- Shows at a glance that a battery board has passed its final test. Two are put on each board by hand, as the last step.
- It goes on a flat, anodised aluminium plate, on a free area about 30 mm wide and 20 mm deep.
- Sockets beside the plate stand 0.6 mm above it; the marks should stay below that, even where one laps over the other.
- The plate reaches about 80 °C. The board sits inside a closed, dry pack, so there is no rain and no rubbing.
- 200,000 a year.

A mark that nobody touches after the pack is closed can be plain paper. It is self-adhesive, printed green so that it stands out on grey metal, and die cut from the roll.

I make it a disc. A disc has no right way up, so the tester sticks it on without turning it, and it has no corners to lift.

At 10 mm in diameter it is easy to see and to pick up, and two fit side by side on the free area. The paper is 0.05 mm thick, so two that overlap add only 0.1 mm and stay well under the sockets.

The part in CadQuery (millimetres):

```python
"""Sticker."""

import cadquery as cq

STICKER_D = 10
STICKER_T = 0.05

result = cq.Workplane("XY").circle(STICKER_D / 2).extrude(STICKER_T)
```
